Design the piece that anchors a clamp screw in a rail. Heights are from the rail's top.

- Rail: lips 27 mm apart, starting at -2.5 mm below a step 31 mm wide; undersides at -10 mm, rising outwards at 20 degrees. Walls below 33 mm apart, floor at -17.5.
- Fitting: in crosswise from above, down to the floor, a quarter turn clockwise, then 2 mm up under the lips.
- Screw: M8, pulling 6.25 kN; its tip reaches -14.7.
- Above: a washer comes down to +19. Cap skirts 17.8 mm apart along the rail pass either side.
- Inside, from below: a plunger 11 mm wide across the rail. Its barbs reach 6.3 mm from the axis, between -14 and -12.2, and need 2 mm of upward travel. Its bars stand 17.5 mm apart along the rail. On it sits a 10.8 mm spring, from -3.3 to +8.

Outdoors; 400,000 a year, cheaply.

Everything but the thread and the turning clearance can lie in one profile, so I extrude 6061-T6 and saw off 17 mm slices. That thickness runs between skirts and bars.

The profile is a fork. Its bridge, from +8 to +17.5, gives the thread 9.5 mm and clears the washer by 1.5 mm. The legs are 11.5 mm apart, with grooves for the barbs.

The toes reach 16.1 mm out, 0.4 mm short of the walls. Their 20 degree faces match the lips, which push each toe outwards with 3.1 × tan 20° = 1.1 kN. At the bridge this nearly cancels the bending from the toe's offset. Flat toes would put about 260 MPa of bending into the 5.25 mm legs; the alloy yields at 240 MPa.

Two opposite corners are rounded for the turn, to 13.1 mm radius at the neck and 16.1 mm at the toes. The toes' roots have a 1.5 mm radius; their skin may yield slightly at full load.

The part in FreeCAD (millimetres):

```python
"""Foot."""

import math

import FreeCAD as App
import Part
from FreeCAD import Vector

EDGE_R = 0.4  # least corner of an extrusion die
RAIL_H = 30
CHANNEL_W, WALL_T, FLOOR_Z = 40, 3.5, 12.5  # over the walls; top of the raised floor
MOUTH_W, LIP_H = 27, 10
HOOK_ANGLE = 20  # the lips are undercut, so that a pull can't close the foot's legs
FOOT_T = 17
FOOT_W, FOOT_TOP_R, FLARE_H = 22, 1, 2
FOOT_TOP, FOOT_BOTTOM, TOE_CHAMFER = 17.5, -15.5, 1.5  # the top stays clear of the washer above
BRIDGE_T = 9.5
FORK_W = 11.5  # between the legs
NECK_W, NECK_R = 24.5, 1.5  # between the lips; radius at the toes' roots
RELIEF_H = 9  # two opposite corners of neck and toes are rounded for the quarter turn
GROOVE_DEPTH, GROOVE_H, LATCH_PLAY = 0.8, 4.5, 0.3  # for the barbs of the plunger, here called holder
SLIDE_PLAY = 0.4  # a side, in the rail
ARM_Z = 3.5
BARB_H = 1.8
THREAD_D = 8
BRIDGE_Z = FOOT_TOP - BRIDGE_T
HOLDER_Z = FLOOR_Z - RAIL_H


def mirrored(half):
    """The corners (across, up, radius) of a symmetric section, from those of its right half."""
    return half + [(-u, v, r) for u, v, r in reversed(half)]


def hook(y):
    """Height of a lip's underside at y, from the rail's top."""
    return -LIP_H + (y - MOUTH_W / 2) * math.tan(math.radians(HOOK_ANGLE))


WALL_IN = CHANNEL_W / 2 - WALL_T
TURN_R, TOE_Y = MOUTH_W / 2 - SLIDE_PLAY, WALL_IN - SLIDE_PLAY  # what can turn between the lips, and between the walls
GROOVE_Z = HOLDER_Z + ARM_Z - LATCH_PLAY
FOOT_SECTION = mirrored([
    (FORK_W / 2, BRIDGE_Z, EDGE_R),  # window
    (FORK_W / 2, GROOVE_Z + GROOVE_H, 1),  # groove
    (FORK_W / 2 + GROOVE_DEPTH, GROOVE_Z + GROOVE_H - BARB_H, 1),
    (FORK_W / 2 + GROOVE_DEPTH, GROOVE_Z, 0.2),
    (FORK_W / 2, GROOVE_Z, 0.2),
    (FORK_W / 2, FOOT_BOTTOM, 0.8),  # toe
    (TOE_Y - TOE_CHAMFER, FOOT_BOTTOM, 1),
    (TOE_Y, FOOT_BOTTOM + TOE_CHAMFER, 1),
    (TOE_Y, hook(TOE_Y), EDGE_R),
    (NECK_W / 2, hook(NECK_W / 2), NECK_R),  # neck
    (NECK_W / 2, -FLARE_H, 1),
    (FOOT_W / 2, 0, 3),  # leg
    (FOOT_W / 2, FOOT_TOP, FOOT_TOP_R),
])


def section(corners):
    """Face in the YZ plane with rounded corners."""
    points = [Vector(0, u, v) for u, v, r in corners]
    arcs = []
    for i, (u, v, r) in enumerate(corners):
        p = points[i]
        back = (points[i - 1] - p).normalize()
        ahead = (points[(i + 1) % len(points)] - p).normalize()
        half_angle = back.getAngle(ahead) / 2
        length = r / math.tan(half_angle)
        middle = (back + ahead).normalize() * (r / math.sin(half_angle) - r)
        arcs.append((p + back * length, p + middle, p + ahead * length))
    edges = []
    for i, (start, middle, end) in enumerate(arcs):
        edges.append(Part.Arc(start, middle, end).toShape())
        edges.append(Part.LineSegment(end, arcs[(i + 1) % len(arcs)][0]).toShape())
    return Part.Face(Part.Wire(edges))


def leading_corners(radius, depth):
    """What lies beyond a radius in the two quarters that sweep past the rail's sides in a clockwise turn."""
    base = Vector(0, 0, -depth)
    corner = Part.makeBox(CHANNEL_W / 2, CHANNEL_W / 2, depth, base)
    corner = corner.cut(Part.makeCylinder(radius, depth, base))
    return Part.makeCompound([corner, corner.rotated(Vector(0, 0, 0), Vector(0, 0, 1), 180)])


profile = section(FOOT_SECTION).translated(Vector(-FOOT_T / 2, 0, 0))
foot = profile.extrude(Vector(FOOT_T, 0, 0))
foot = foot.cut(leading_corners(TURN_R, RELIEF_H))  # neck
foot = foot.cut(leading_corners(TOE_Y, -FOOT_BOTTOM))  # toes
foot = foot.cut(Part.makeCylinder(THREAD_D / 2, BRIDGE_T, Vector(0, 0, BRIDGE_Z)))

result = foot.removeSplitter()
Part.show(result)
```
